A motor-driven M5 x 0.8 steel screw bends a prosthetic thumb; this piece turns its rotation into push and pull. Take the screw's axis as datum, with the thumb's back on one side and its pad on the other. A drive link 2 mm thick is joined by a 2 mm cross pin, 6 mm long, 5.2 mm to the back of the axis. No spring opens the thumb, so the link has to be driven both ways. The piece slides 5.6 mm in a channel 7 mm wide and 17.8 mm long. The channel has a guide strip 3.5 mm to the pad side. On the back, two steel guide faces lie 3.05 mm from the axis, starting 3.5 mm either side of the centre plane, in a pocket 11.3 mm wide. The pocket is 11.5 mm long, at the channel's end toward the thumb's tip, and its floor lies 2.95 mm from the guide faces. Five kilograms on the thumb put about 600 N on the link. Greased; 1,000 a year.

The link pushes 5.2 mm off the screw's axis, so 600 N try to tip the nut with 3.1 N m. If the thread had to resist that, it would bind. The guides must take it.

The nut's heel therefore runs on the strip with 0.05 mm of play, and two wings at its front end run on the steel faces with the same. Heel edge and wings are about 9 mm apart, so each side carries roughly 350 N and the screw sees thrust only.

Brass C360 slides well on a hardened screw and cuts cleanly. Outline, fork and one wing are milled in the first set-up, the other wing in the second.

The body is 10 mm long and 6.7 mm wide. A 2.2 mm fork takes the link and leaves two walls of 2.25 mm. The pin reaches 1.9 mm into each and loads them with 600 / (3.8 × 2) = 79 MPa. The pin's hole is round, not slotted, so the nut pulls the thumb open as well as pushing it closed.

The part in OpenSCAD (millimetres):

```openscad
// Thumb nut.

$fn = 96;

SIDE_GAP = 0.1;
PIN_HOLE = 2.03;
BACK_Y = -7;
LINK_T = 2;
DRIVE_Y = 1;
THUMB_THREAD = [5, 0.8, 3.9];
LAND_Y = 3.5;
GUIDE_PLAY = 0.05;
NUT_L = 10;
NUT_FORK = -3;
NUT_TOP = LAND_Y - GUIDE_PLAY;
NUT_BACK = BACK_Y - DRIVE_Y + GUIDE_PLAY;
NUT_PIN = [2.2, -5.2];
THUMB_NUT_W = 6.7;
THUMB_NUT_PIN = [5.5, NUT_PIN[1]];  // a round hole: the thumb has no spring, so its nut pulls it open
WING_L = 4.5;
WING_T = 2.4;
WING_SPAN = 10.8;
eps = 0.01;

module thumb_nut_hole() {
    translate(THUMB_NUT_PIN)
        circle(d = PIN_HOLE);
}

module nut_side() {
    offset(r = 0.5) offset(delta = -0.5)
        translate([0, NUT_BACK])
            square([NUT_L, NUT_TOP - NUT_BACK]);
}

module wings() {
    translate([NUT_L - WING_L, NUT_FORK, -WING_SPAN / 2])
        cube([WING_L, WING_T, WING_SPAN]);
}

module thumb_nut(width, size) {
    difference() {
        union() {
            linear_extrude(width, center = true)
                nut_side();
            wings();
        }
        // fork for the drive link
        translate([-NUT_L / 2, NUT_FORK - 6, -LINK_T / 2 - SIDE_GAP])
            cube([2 * NUT_L, 6, LINK_T + 2 * SIDE_GAP]);
        linear_extrude(2 * width, center = true)
            thumb_nut_hole();
        translate([-eps, 0, 0])
            rotate([0, 90, 0])
                cylinder(d = size[0], h = NUT_L + 2 * eps);
    }
}

thumb_nut(THUMB_NUT_W, THUMB_THREAD);
```
